Pilots change a drone's battery several times a day, with cold fingers. This lid closes the bay on top of the foam body.

Measured from the centreline at the lid's middle:

- The opening is 128 mm wide and 54 mm long, with its middle 1 mm aft.
- A finger hollow in the body lies at the middle of the front edge, 30 mm from the datum.
- The body's top is curved, and the lid must lie flush with it, in a recess round the opening that is 1.2 mm deep, 151.6 to 156.6 mm wide and 60.1 mm long.
- The body holds two magnets, 6 x 2 mm, 70.5 mm to each side, flush in the floors of two hollows that are 9.6 mm long and open into the bay. Their upper faces are about 12 mm below the lid's highest point. With a matching magnet, each pulls about 7 N.
- At 30 m/s the air may lift the lid with some 4 N.
- Light rain and sunlight.
- No tools and no loose parts.
- 800 lids are needed each year.

Two pairs of magnets pull with about 14 N against 4 N of lift, and still let go to a fingertip. They need no latch that could clog or break. The lid's magnets sit in two bosses that reach down to the body's magnets, glued into seats 6.2 mm across and 2 mm deep.

Magnets hold poorly against sliding, so the recess locates the lid by the plate's edge, with a gap of 0.3 mm all round. A skirt inside the opening leads the lid there. It is 1.3 mm thick, reaches 5 mm below the outer surface and has 0.8 mm of play all round. It also hinders water that creeps under the edge.

The plate is 1.2 mm thick and follows the body's curve. It is 151 to 156 mm wide and 59.5 mm long, so it overlaps the opening on every side and rests on the foam.

Injection-moulded ASA gives the curved plate, skirt and bosses in one shot and stands sunlight. The skirt and bosses have 0.6° of draft.

The model, in FreeCAD:

```python
"""Battery lid.

The origin is at the nose of the foam body, on the level plane where its halves part; x points right, y forward and z up.
"Aft" is the distance behind the nose: the brief's datum lies 195 aft. The pod is the body without its wings.
"""

import math
import FreeCAD as App
import Part
from FreeCAD import Vector

NECK_AFT = 411  # where the foam ends
POD_ROWS = [  # aft, half width, height, depth, fullness above and below, fairing width and height, keel
    (0, 8, 3, 2, 2, 2, 0, 3, 0),
    (2, 21, 7, 3, 2.1, 2.1, 0, 3, 0),
    (6, 31, 12, 5, 2.2, 2.2, 0, 3, 0),
    (19, 47, 21, 10, 2.4, 2.3, 0, 3, 0),
    (39, 63, 30, 16, 2.6, 2.3, 0, 3, 2),
    (60, 75, 37, 23, 2.8, 2.3, 0, 3, 4),
    (80, 84, 42, 29, 2.9, 2.3, 2, 3, 5),
    (100, 90, 45, 35, 3.1, 2.3, 12, 5, 4),
    (120, 94, 47, 40, 3.2, 2.4, 18, 8, 3),
    (160, 97, 49, 48, 3.3, 2.6, 18, 15, 1),
    (200, 97, 48, 53, 3.3, 2.7, 18, 18, 0),
    (240, 96, 47, 54, 3.3, 2.8, 18, 17, 0),
    (280, 92, 44, 54, 3.3, 2.8, 17, 13, 0),
    (320, 83, 40, 49, 3.1, 2.7, 16, 11, 0),
    (348, 72, 37, 43, 2.8, 2.5, 17, 14, 0),
    (372, 57, 33, 37, 2.5, 2.3, 16, 13, 0),
    (392, 41, 30, 32, 2.2, 2.1, 3, 5, 0),
    (NECK_AFT, 33, 28, 28, 2, 2, 0, 3, 0),
    (440, 25.5, 25.5, 25.5, 2, 2, 0, 3, 0)]  # the lines run on into the motor mount
FAIRING_FADE = 3.5  # height over which the fairing runs out into the pod
FOAM_DRAFT = 2
BOND = 0.1  # a magnet's seat is wider than the magnet by twice this
PANEL = 1.2
PANEL_RADIUS = 3
LID_EDGE = [(75.5, 165), (77.5, 195), (78, 224.5)]
LID_BAY = [(64, 169), (64, 223)]
BAY_Z, BAY_RADIUS = 45, 5  # the openings have these sizes at BAY_Z
SKIRT_WALL, SKIRT_PLAY, SKIRT_DEPTH, DRAFT = 1.3, 0.8, 5, 0.6
MAGNET_D, MAGNET_HEIGHT, MAGNET_BOSS_D = 6, 2, 8.6
LID_MAGNETS = [(70.5, 195, 36.8)]  # x, aft, z where the two meet


def sin(degrees):
    return math.sin(math.radians(degrees))


def cos(degrees):
    return math.cos(math.radians(degrees))


def tan(degrees):
    return math.tan(math.radians(degrees))


def running(steps):
    """The running total of these steps, from 0."""
    run = [0]
    for step in steps:
        run.append(run[-1] + step)
    return run


def through(rows, stations, t):
    """The row at t, on curves that pass through the rows and never overshoot them."""
    k = min(max(sum(s <= t for s in stations) - 1, 0), len(rows) - 2)
    step = stations[k + 1] - stations[k]
    u, out = (t - stations[k]) / step, []
    for column in zip(*rows):
        rates = [(column[i + 1] - column[i]) / (stations[i + 1] - stations[i]) for i in (max(k - 1, 0), k, min(k + 1, len(rows) - 2))]
        p, q = (2 * a * b / (a + b) if a * b > 0 else 0 for a, b in zip(rates, rates[1:]))
        out.append((1 + 2 * u) * (1 - u) ** 2 * column[k] + u * (1 - u) ** 2 * step * p + u * u * (3 - 2 * u) * column[k + 1] + u * u * (u - 1) * step * q)
    return out


def evenly(rows, count):
    """Rows at even steps along the outline, so that a loft through them doesn't bulge."""
    run = running(math.hypot(b[0] - a[0], b[1] + b[6] - a[1] - a[6]) for a, b in zip(rows, rows[1:]))
    return [through(rows, run, run[-1] * k / (count - 1)) for k in range(count)]


def spline(points):
    curve = Part.BSplineCurve()
    curve.interpolate(Points=points, Parameters=[float(k) for k in range(len(points))])
    return curve.toShape()


def arch(aft, half, high, fullness, fairing, fairing_z):
    """A half section of the pod, above the parting."""
    fine = []
    for k in range(181):
        across, z = abs(cos(k / 2)) ** (2 / fullness), high * sin(k / 2) ** (2 / fullness)
        x = across * (half - z * tan(FOAM_DRAFT) + fairing / (1 + math.exp((z - fairing_z) / FAIRING_FADE)))
        fine.append((x, z))
    run = running(math.hypot(b[0] - a[0], b[1] - a[1]) for a, b in zip(fine, fine[1:]))
    quarter = [through(fine, run, run[-1] * (k / 14) ** 1.4) for k in range(15)]
    points = [Vector(x, -aft, z) for x, z in quarter] + [Vector(-x, -aft, z) for x, z in quarter[-2::-1]]
    return Part.Wire([spline(points), Part.makeLine(points[-1], points[0])])


def pod_top():
    """The pod above the parting."""
    sections = []
    for aft, half, high, _, above, _, fairing, fairing_z, _ in evenly(POD_ROWS, 40):
        sections.append(arch(aft, half, high, above, fairing, fairing_z))
    return Part.makeLoft(sections, True, False, False, 8)


pod = pod_top()


def crown(drop):
    """The top of the pod, let down by drop: the underside of a panel, or its seat."""
    return pod.translated(Vector(0, 0, -drop))


def both(points):
    """Points on the right, and their matches on the left."""
    return [(side * x, *rest) for x, *rest in points for side in ((1, -1) if x else (1,))]


def post(x, aft, start, end, d, draft=0):
    """An upright cylinder or cone from height start to end, d across at end, and wider toward start by its draft."""
    way, length = math.copysign(1, end - start), abs(end - start)
    base, axis = Vector(x, -aft, start), Vector(0, 0, way)
    if draft:
        return Part.makeCone(d / 2 + length * tan(draft), d / 2, length, base, axis)
    return Part.makeCylinder(d / 2, length, base, axis)


def bay_wire(corners, inset, z):
    """The rounded outline of a bay at height z, drawn in by inset."""
    (half, front), (_, back) = corners
    radius = BAY_RADIUS - inset
    x, y_front, y_back = half - BAY_RADIUS, -front - BAY_RADIUS, -back + BAY_RADIUS
    arcs = []
    for cx, cy, a in ((x, y_front, 0), (-x, y_front, 90), (-x, y_back, 180), (x, y_back, 270)):
        arcs.append(Part.Arc(*[Vector(cx + radius * cos(a + t), cy + radius * sin(a + t), z) for t in (0, 45, 90)]))
    edges = []
    for arc, following in zip(arcs, arcs[1:] + arcs[:1]):
        edges += [arc.toShape(), Part.makeLine(arc.EndPoint, following.StartPoint)]
    return Part.Wire(edges)


def drafted(corners, inset, z, start, end, draft):
    """A solid between two heights, with this bay's outline at height z; it narrows from start to end."""
    slope = math.copysign(tan(draft), end - start)
    return Part.makeLoft([bay_wire(corners, inset + (h - z) * slope, h) for h in sorted((start, end))], True, True)


def panel_column(edge):
    """All of the pod's top that lies over a panel."""
    right = [Vector(x, -aft, 15) for x, aft in edge]
    other = [Vector(-x, -aft, 15) for x, aft in edge[::-1]]
    face = Part.Face(Part.Wire([
        Part.Arc(*right).toShape(),
        Part.makeLine(right[-1], other[0]),
        Part.Arc(*other).toShape(),
        Part.makeLine(other[-1], right[0])]))
    column = face.extrude(Vector(0, 0, 45))
    return column.makeFillet(PANEL_RADIUS, [e for e in column.Edges if e.BoundBox.ZLength > 1])


def skin_plate(edge, thickness=PANEL):
    return panel_column(edge).common(pod).cut(crown(thickness))


def hung(features):
    """Bosses, ribs and skirts, cut off inside the panel that they hang from."""
    return features[0].multiFuse(features[1:]).common(crown(PANEL / 2))


def skirt(bay, bottom, thickness=SKIRT_WALL):
    outer = drafted(bay, SKIRT_PLAY, BAY_Z, 55, bottom, DRAFT)
    inner = drafted(bay, SKIRT_PLAY + thickness, BAY_Z, bottom - 1, 56, DRAFT)
    return outer.cut(inner)


def lid_skirt(bay, depth=SKIRT_DEPTH):
    return skirt(bay, 28).cut(crown(depth))


bosses = [post(x, aft, 55, z, MAGNET_BOSS_D - 0.2, DRAFT) for x, aft, z in both(LID_MAGNETS)]
lid = skin_plate(LID_EDGE).fuse(hung([lid_skirt(LID_BAY), *bosses])).removeSplitter()
for x, aft, z in both(LID_MAGNETS):
    lid = lid.cut(post(x, aft, z, z + MAGNET_HEIGHT, MAGNET_D + 2 * BOND))

result = lid.removeSplitter()
Part.show(result)
```
